The last tilting link of a 150 kg palletizing robot swings ±130° in a fork with a 190 mm gap, and holds the reducer and motor that spin the tool. From the point where tilt axis and tool axis cross, the reducer seats 118 mm ahead (flange Ø184, spigot Ø146, sixteen M8 on Ø166), and the motor 60 mm ahead, pointing back (90 mm square, pilot Ø70, four M6 on Ø100). A drive gear's hub enters from the right and a hollow trunnion from the left, both Ø100; the gear brings 2,200 Nm at peak, oil fills the space between motor and reducer, and motor leads with 16 mm connectors come in through the trunnion. Two Ø6 holes on top each take one pin of a calibration gauge, whose other pin goes into the neighbour: the fork for the hole over the tilt axis, the tool's turning disc for the one 108 mm ahead of it. 1,500 a year.

Seats on two crossing axes, an oil chamber and a motor pocket in one compact body call for a casting. Ductile iron is stiff and takes threads well, and sand suits the volume. Both ends are turned in line, so motor and reducer share an axis.

The hubs are milled to 184 mm across, which leaves 3 mm to the fork on each side. Each has a Ø100 recess, 4 mm deep, that centres its neighbour. On the right, nine M10 screws and three 12 mm dowels take the gear's torque; at 2,200 Nm the dowels alone see 2,200 / (3 × 0.033) = 22 kN each, or 196 MPa. For all three to bear alike, their holes are reamed to size through gear and housing together, once the screws are tight. Six M8 hold the trunnion.

The Ø127 motor pocket stays as cast, with at least 16 mm of wall outside the leads' groove. A Ø44 bore and a 22 mm groove lead the connectors past the motor. One oil plug serves for filling and, turned down, for draining. A plain lug stands underneath.

CAD program (build123d, mm):

```python
"""Tilt housing."""

import math
from functools import cache
from typing import NamedTuple
from build123d import *

class Screws(NamedTuple):
    """A screwed joint. Its plane is the joint face, with z toward the heads."""
    plane: Plane
    m: int
    length: int
    grip: float
    points: tuple
    sink: float = 0  # height of the counterbore over the head's seat
    dowels: tuple = ()
    pin: tuple = (8, 16)  # the dowels' diameter and length
    driven: bool = False  # their holes go right through, so that they can be seen or driven in from the heads' side
    well: float = 0  # diameter of the counterbore, if not the standard one
    slotted: int = 0  # the last dowel only clocks the joint, in a slot: 1 in the piece that the screws pass, -1 in the tapped one

    def on(self, plane):
        return self._replace(plane=plane)


class Seat(NamedTuple):
    """A bored seat that goes down from its plane."""
    plane: Plane
    d: float
    depth: float
    lead: float = 1


class Land(NamedTuple):
    """A face milled flat within an outline of circles."""
    plane: Plane
    outline: tuple
    height: float = 6


class Motor(NamedTuple):
    side: int
    length: int
    flange: int
    pilot: int
    m: int
    pcd: int
    shaft: int
    shank: tuple  # of its pinion: diameter and length
    pin: int
    bearing: tuple
    seal: tuple  # the shaft's lip seal, DIN 3760: outside and width
    plug: tuple  # length, width, height, and its screws' thread and length
    kg: float


class Reducer(NamedTuple):
    """A cycloidal reducer. Lengths count from the seat of its flange; the output face stands at "out"."""
    od: int
    spigot: int
    bore: int
    carrier: int
    back: int
    flange: int
    out: int
    seal: int
    bearing: int
    case_screws: tuple  # thread, length, grip, count, circle
    out_screws: tuple  # thread, count in each of three groups, degrees apart, circle
    ratio: float


def polar(r, angle, start=(0, 0)):
    return start[0] + r * math.cos(math.radians(angle)), start[1] + r * math.sin(math.radians(angle))


def bolt_circle(d, count, first=0):
    return tuple(polar(d / 2, first + 360 * k / count) for k in range(count))


def corners(w, h, x=0, y=0):
    return tuple((x + i * w / 2, y + j * h / 2) for i, j in ((1, 1), (-1, 1), (-1, -1), (1, -1)))


def oblong(w, h, r, x=0, y=0):
    """The corner circles of a rounded rectangle."""
    return tuple((*c, r) for c in corners(w - 2 * r, h - 2 * r, x, y))


def spot(d):
    return ((0, 0, d / 2),)


def facing(way, x=0, y=0, z=0):
    """The plane through a point that looks along an axis; upright ones have their y up."""
    normal, across = {"+X": ((1, 0, 0), (0, 1, 0)), "-X": ((-1, 0, 0), (0, -1, 0)), "+Y": ((0, 1, 0), (-1, 0, 0)),
                      "-Y": ((0, -1, 0), (1, 0, 0)), "+Z": ((0, 0, 1), (1, 0, 0)), "-Z": ((0, 0, -1), (1, 0, 0))}[way]
    return Plane((x, y, z), across, normal)


def shifted(plane, x=0, y=0, z=0):
    return Plane(plane.from_local_coords((x, y, z)), plane.x_dir, plane.z_dir)


def belt_arcs(circles, inset=0):
    """Centre, radius, first and last angle of each arc of a belt laid anticlockwise round circles (x, y, r)."""
    leave = [math.degrees(math.atan2(b[1] - a[1], b[0] - a[0]) - math.acos((a[2] - b[2]) / math.dist(a[:2], b[:2])))
             for a, b in zip(circles, (*circles[1:], circles[0]))]
    return [(c[:2], c[2] - inset, leave[k - 1], leave[k - 1] + (leave[k] - leave[k - 1]) % math.copysign(360, c[2]))
            for k, c in enumerate(circles)]


def belt(circles, inset=0):
    """That belt as a wire; a negative radius makes a hollow corner."""
    if len(circles) == 1:
        return Wire.make_circle(circles[0][2] - inset, Plane((*circles[0][:2], 0)))
    arcs, edges = [[polar(r, t, c) for t in (a, (a + b) / 2, b)] for c, r, a, b in belt_arcs(circles, inset)], []
    for arc, after in zip(arcs, arcs[1:] + arcs[:1]):
        edges += [Edge.make_three_point_arc(*arc), Edge.make_line(arc[2], after[0])]
    return Wire(edges)


def motor_screws(motor, plane):
    length = {6: 20, 8: 25, 12: 35}[motor.m]
    return Screws(plane, motor.m, length, motor.flange, bolt_circle(motor.pcd, 4, 45))


def case_screws(reducer, plane):
    m, length, grip, count, d = reducer.case_screws
    return Screws(plane, m, length, grip, bolt_circle(d, count, 180 / count))


def out_screws(reducer, plane, length, grip, sink=0):
    m, count, step, d = reducer.out_screws
    points = tuple(polar(d / 2, post + step * (k - (count - 1) / 2)) for post in POSTS for k in range(count))
    return Screws(plane.offset(reducer.out), m, length, grip, points, sink, (polar(d / 2, POSTS[0] + step * (count + 1) / 2),), driven=True, slotted=1)


def datum(way, x=0, y=0, z=0):
    """A reamed hole for the calibration gauge."""
    return Screws(facing(way, x, y, z), 6, 0, 0, (), dowels=((0, 0),), pin=(6, 16))


SHOULDER_X = 320
SHOULDER_Z = 780
LOWER_ARM = 1280
ELBOW_RISE = 200
FLANGE_X = 200
DRAFT = 1.5
STOCK = 3
SLOT_PLAY = 2  # a dowel's slot is this much longer than wide
PITCH = {3: 0.5, 4: 0.7, 5: 0.8, 6: 1, 8: 1.25, 10: 1.5, 12: 1.75, 16: 2, 24: 3, 36: 2}
PLUG_M = 12
PLUG_PITCH = 1.5
PLUG_TAP = 16
PLUG_SPOT = 20
SMALL = Motor(90, 172, 10, 70, 6, 100, 20, (12, 28), 4, (42, 12), (35, 7), (32, 30, 20, 3, 25), 4.6)
PILOT_H = 10
RV6 = Reducer(184, 146, 134, 114, 22, 20, 55, 7, 14, (8, 35, 20, 16, 166), (10, 3, 28, 78), 121)
POSTS, CRANKS = (90, 210, 330), (30, 150, 270)  # a carrier's posts and crankshafts
SPIGOT_H = 18
MOTOR_GAP = {2: 114, 3: 110, 6: 58}  # from a reducer's seat to its motor's
BASE_R = 294
SKIRT_R = 240
TUBE_D = 190
TILT_HALF = 92
TILT_BEARING = (100, 140, 20)
CHEEK = ((0, 0, 125), (368, 0, 116))
HUB_RECESS = 4
TRUNNION_BORE = 44
GEAR_5_SCREWS = Screws(facing("-Y", y=HUB_RECESS - TILT_HALF), 10, 65, 51, tuple(polar(36, a + da) for a in POSTS for da in (-32, 0, 32)), 11,
                       tuple(polar(33, a) for a in CRANKS), (12, 28), True)
TRUNNION_SCREWS = Screws(facing("+Y", y=TILT_HALF - HUB_RECESS), 8, 40, 29, bolt_circle(74, 6, 30), 9)
GEARBOX_6 = facing("+X", 118)
MOTOR_6 = Plane((GEARBOX_6.origin.X - MOTOR_GAP[6], 0, 0), (0, 1, 0), (-1, 0, 0))
TILT_BACK, TILT_LUG = -72, (48, 102, 22, 100)  # the lug under the tilting body: from and to along x, half width, depth
DISC_SCREWS = out_screws(RV6, GEARBOX_6, 25, 10, 11)
DISC_D = 200
DISC_T = 18
DATUMS = {"Base": [datum("+Y", 0, BASE_R + 1, 110)],
          "Frame": [datum("+Y", 0, SKIRT_R, 265), datum("+X", SHOULDER_X + 212, -15, SHOULDER_Z)],
          "Lower arm": [datum("+X", 175, -104), datum("-X", -153, -196, LOWER_ARM)],
          "Arm housing": [datum("-X", -168, -120), datum("+Y", 225, 130, ELBOW_RISE)],
          "Arm shaft": [datum("+X", TUBE_D / 2 + 6, 0, 275)],
          "Wrist housing": [datum("+Z", 0, 108, CHEEK[0][2] + 1)],
          "Tilt housing": [datum("+Z", z=83), datum("+Z", 108, 0, RV6.od / 2 - 1)],
          "Turning disc": [datum("+Y", 0, DISC_D / 2, FLANGE_X - DISC_SCREWS.plane.origin.X - DISC_T / 2)]}
TILT_PORTS = [(facing("+Z", 86, 0, 88), 30)]  # fills, and drains when the forearm rolls it down


def outline(points):
    """A face inside corners (x, y); a third number rounds the corner, or chamfers it if negative."""
    edges, ends = [], []
    for before, corner, after in zip((points[-1], *points), points, (*points[1:], points[0])):
        at, size = Vector(corner[:2]), corner[2] if len(corner) > 2 else 0
        a, b = (Vector(before[:2]) - at).normalized(), (Vector(after[:2]) - at).normalized()
        half = math.radians(a.get_angle(b)) / 2
        leg = size / math.tan(half) if size > 0 else -size
        ends.append((at + a * leg, at + (a + b).normalized() * size * (1 / math.sin(half) - 1) if size > 0 else None, at + b * leg))
    for (start, middle, end), (following, _, _) in zip(ends, ends[1:] + ends[:1]):
        if (end - start).length > 1e-6:
            edges.append(Edge.make_line(start, end) if middle is None else Edge.make_three_point_arc(start, middle, end))
        if (following - end).length > 1e-6:
            edges.append(Edge.make_line(end, following))
    return Face(Wire(edges))


def turned(profile, plane=Plane.XY):
    """The solid that a profile of (radius, z) sweeps about the plane's z."""
    return plane * Solid.revolve(Plane.XZ * outline(profile), 360, Axis.Z)


def rod(plane, d, z0, z1):
    return Solid.make_cylinder(d / 2, z1 - z0, plane.offset(z0))


def prism(plane, circles, z0, z1, inset=0):
    return Solid.extrude(plane.offset(z0) * Face(belt(circles, inset)), plane.z_dir * (z1 - z0))


def drafted(plane, circles, z0, z1, parting=None, true_at=None, edge=(0, 0), inset=0, draft=DRAFT):
    """A block on a belt of circles that narrows away from the parting, with its two end edges rounded."""
    parting = z0 if parting is None else parting
    true_at = parting if true_at is None else true_at
    levels = [z0, parting, z1] if z0 < parting < z1 else [z0, z1]
    lean = math.tan(math.radians(draft))
    solid = Solid.make_loft([Plane.XY.offset(z) * belt(circles, inset + lean * (abs(z - parting) - abs(true_at - parting)))
                             for z in levels], True)
    for z, radius in zip((z0, z1), edge):
        if radius:
            solid = solid.fillet(radius, [e for e in solid.edges() if abs(e.center().Z - z) < 0.01])
    return plane * solid


def thread_depth(screws):
    """How deep a joint's holes are tapped, and drilled."""
    tap = math.ceil(screws.length - screws.grip + 1.5 * PITCH[screws.m])
    return tap, math.ceil(tap + 2 * PITCH[screws.m])


def point_of(d):
    """The height of a 140 degree drill's point."""
    return d / 2 * math.tan(math.radians(20))


def cut(*solids):
    add(list(solids), mode=Mode.SUBTRACT)


def drilled(plane, points, profile):
    tool = turned(profile)
    return [shifted(plane, *p) * tool for p in points]


def dowel_depth(screws):
    return screws.pin[1] / 2 + 1


def dowel_slot(screws):
    """The mouth of the last dowel's slot, with y toward the first dowel, or toward the pilot's centre where there is only one."""
    *_, first, last = (screws.plane.from_local_coords(p) for p in ((0, 0), *screws.dowels))
    out = -screws.slotted * screws.plane.z_dir
    return Plane(last, (first - last).cross(out), out)


def dowel_holes(screws, side):
    through = screws.driven and side > 0
    r, depth = screws.pin[0] / 2, screws.grip + screws.sink + 1 if through else dowel_depth(screws)
    profile = [(0, -1), (r, -1), (r, depth), (r - 0.1, depth), (r - 0.1, depth + 0.5), (0, depth + 0.5 + point_of(2 * r - 0.2))]
    holes = drilled(screws.plane, screws.dowels, [(x, side * z) for x, z in profile])
    if side == screws.slotted:
        sighted = through and len(holes) == 1  # a carrier's dowel needs a shallow slot only, and is seen through the hole behind it
        slot = prism(dowel_slot(screws), ((0, -SLOT_PLAY / 2, r), (0, SLOT_PLAY / 2, r)), -(dowel_depth(screws) if sighted else depth), 1)
        holes[-1] = slot + holes[-1] if sighted else slot
    return holes


def tap_holes(*joints):
    """The tapped side of screwed joints, with their dowel holes."""
    tools = []
    for screws in joints:
        (tap, drill), r, core = thread_depth(screws), screws.m / 2, screws.m - PITCH[screws.m]
        profile = [(0, 1), (r, 1), (r, -tap), (core / 2, -tap), (core / 2, -drill), (0, -drill - point_of(core))]
        tools += drilled(screws.plane, screws.points, profile) + dowel_holes(screws, -1)
    cut(*tools)


def bore(*seats):
    for plane, d, depth, lead in seats:
        mouth = [(d / 2, -lead), (d / 2 + lead, 0)] if lead else [(d / 2, 0)]
        cut(turned([(0, -depth), (d / 2, -depth), *mouth, (0, 0)], plane))


def face_off(*lands):
    for land in lands:
        cut(prism(land.plane, land.outline, 0, land.height))


def oil_ports(ports):
    r, core = PLUG_M / 2, (PLUG_M - PLUG_PITCH) / 2
    cut(*[turned([(0, 14), (PLUG_SPOT / 2, 14), (PLUG_SPOT / 2, 0), (r, 0), (r, -PLUG_TAP), (core, -PLUG_TAP),
                  (core, -depth), (0, -depth - point_of(2 * core))], plane) for plane, depth in ports])


def motor_pilot(motor, plane):
    return Seat(plane, motor.pilot, PILOT_H + 1)


def case_land(reducer, plane):
    return Land(plane, spot(reducer.od + 6))


def case_pilot(reducer, plane):
    return Seat(plane, reducer.spigot, SPIGOT_H + 1 + STOCK)


def pilot_core(reducer, out, depth):
    """Begins the profile of a core: it leaves stock on a reducer's pilot, and behind that stands well clear of the case."""
    stock, clear = reducer.spigot / 2 - STOCK, reducer.spigot / 2 + 0.5
    return [(0, out), (stock, out), (stock, -SPIGOT_H - 1), (clear, -SPIGOT_H - 1), (clear, -depth)]


def reducer_seat(reducer, plane):
    face_off(case_land(reducer, plane))
    bore(case_pilot(reducer, plane))
    tap_holes(case_screws(reducer, plane))


def join(solid, radius):
    """Adds a body to the casting, with a fillet where the two meet."""
    add(solid, clean=False)
    fillet(edges(Select.NEW), radius)


TILT_SIDES = [screws.plane.offset(HUB_RECESS) for screws in (GEAR_5_SCREWS, TRUNNION_SCREWS)]
MOTOR_6_LAND = Land(MOTOR_6, spot(124))
TILT_LANDS, TILT_SEATS = [Land(p, spot(140)) for p in TILT_SIDES], [Seat(p, TILT_BEARING[0], HUB_RECESS, 0.5) for p in TILT_SIDES]


@cache
def tilt_housing_skin():
    front = GEARBOX_6.origin.X + STOCK
    with BuildPart() as skin:
        add(turned([(0, TILT_BACK), (80, TILT_BACK, 5), (84, 30, 60), (RV6.od / 2 - 1, 76, 30), (RV6.od / 2 - 1, front), (0, front)],
                   Plane((0, 0, 0), (0, 0, -1), (1, 0, 0))))
        join(drafted(facing("-Y"), spot(128), -TILT_HALF - STOCK, TILT_HALF + STOCK, 0), 6)
        start, end, half, deep = TILT_LUG
        add(drafted(facing("-Y"), oblong(end - start, 30, 5, (start + end) / 2, 15 - deep), -half, half, 0, edge=(3, 3)))
    return skin.part


@cache
def tilt_housing_room():
    """Motor 6's pocket and the oil chamber"""
    pilot = SMALL.pilot / 2 - STOCK
    with BuildPart() as room:
        add(rod(MOTOR_6, 127, STOCK, 180))
        add(turned([*pilot_core(RV6, 40, 26), (60, -38, 3), (pilot, -38), (pilot, -70), (0, -70)], GEARBOX_6))
        add(prism(facing("+Y"), ((0, 0, 11), (110, 0, 11)), 40, 72))
        add(rod(facing("+Y"), TRUNNION_BORE, 40, 130))
    return room.part


with BuildPart() as tilt:
    add(tilt_housing_skin())
    cut(tilt_housing_room())
    face_off(*TILT_LANDS, MOTOR_6_LAND)
    bore(*TILT_SEATS, motor_pilot(SMALL, MOTOR_6))
    reducer_seat(RV6, GEARBOX_6)
    tap_holes(motor_screws(SMALL, MOTOR_6), GEAR_5_SCREWS, TRUNNION_SCREWS, *DATUMS["Tilt housing"])
    oil_ports(TILT_PORTS)

result = tilt.part
```
